An aluminium plate in the floor of a switch cabinet carries the cable glands, and it must be earthed. Design the conductor from it to the earth bar. It must carry an earth fault of 30 kA for 1 s, which is 60% of the full short-circuit current.

Take the plate's top face and the earth bar's front face as datums; they are at right angles. The plate is 3 mm thick and ends 72.5 mm in front of the bar's face. It has an 11 mm hole 117.5 mm in front of that face. The earth bar is bare copper, 50 mm high and 10 mm thick. Its 10.5 mm hole is at mid-height, 385 mm above the plate and straight behind the other hole. Both joints use M10 bolts.

Screws and cable lugs leave 25 mm free on either side of the holes' line. Indoor air, sometimes damp. 100 a year.

The fault current sets the section. Copper of 30 x 6 mm has 180 mm², so 30 kA makes 167 A/mm². In one second that heats it by about 2.3·10⁻⁸ x (1.67·10⁸)² / 3.45·10⁶ = 185 K, which copper survives, though tin comes close to melting. A width of 30 mm also stays inside the 25 mm free on either side.

The two faces are at right angles, so one bend is enough. A short leg lies on the plate and a long one rises against the front of the earth bar. The inside radius is 6 mm, equal to the thickness, so the copper doesn't crack.

Each end has an 11 mm hole 17 mm from its edge. Around both holes the full width of the bond lies flat on its neighbour, which gives the current a broad contact.

Bare copper on aluminium corrodes in damp air. The bond is therefore tinned all over, after bending and drilling.

CAD program (CadQuery, mm):

```python
"""Gland earth bond, with only y and z as in the cabinet: y runs to the back, z up.

The plate's top face is z = 76.5, the earth bar's front face y = 765, and both holes lie on x = 0.
"""

import cadquery as cq

BOLT_HOLE = {3: 3.4, 3.5: 4, 4.2: 4.8, 5: 5.5, 6: 6.6, 8: 9, 10: 11, 12: 13}
DEPTH = 825
HEIGHT = 1608
FOOT_H = 70
MID_Y = DEPTH / 2
MID_Z = FOOT_H + HEIGHT / 2
SHEET = 1.5
PROFILE = 50
GRID = 25
GLAND_T = 3
GLAND_SEAL_T = 2
GLAND_BOND_AT = (-330, 235)
GLAND_TOP = FOOT_H + SHEET + GLAND_SEAL_T + GLAND_T
BOND_W = 30
BOND_T = 6
BOND_END = 17
EARTH_BAR, EARTH_Z = (1010, 50, 10), MID_Z - 16.5 * GRID

EARTH_Y = DEPTH - PROFILE - EARTH_BAR[2]
GLAND_Y = MID_Y + GLAND_BOND_AT[1]
BEND_R = 2 * BOND_T  # outer radius; the inner one is the bond's thickness

result = (
    cq.Workplane("YZ")
    .moveTo(GLAND_Y - BOND_END, GLAND_TOP)
    .lineTo(EARTH_Y - BEND_R, GLAND_TOP)
    .tangentArcPoint((EARTH_Y, GLAND_TOP + BEND_R), relative=False)
    .lineTo(EARTH_Y, EARTH_Z + BOND_END)
    .lineTo(EARTH_Y - BOND_T, EARTH_Z + BOND_END)
    .lineTo(EARTH_Y - BOND_T, GLAND_TOP + BEND_R)
    .tangentArcPoint((EARTH_Y - BEND_R, GLAND_TOP + BOND_T), relative=False)
    .lineTo(GLAND_Y - BOND_END, GLAND_TOP + BOND_T)
    .close()
    .extrude(BOND_W / 2, both=True)
    .faces(">Y")
    .workplane(origin=(0, EARTH_Y, EARTH_Z))
    .hole(BOLT_HOLE[10])
    .faces("<Z")
    .workplane(origin=(0, GLAND_Y, GLAND_TOP))
    .hole(BOLT_HOLE[10])
)
```
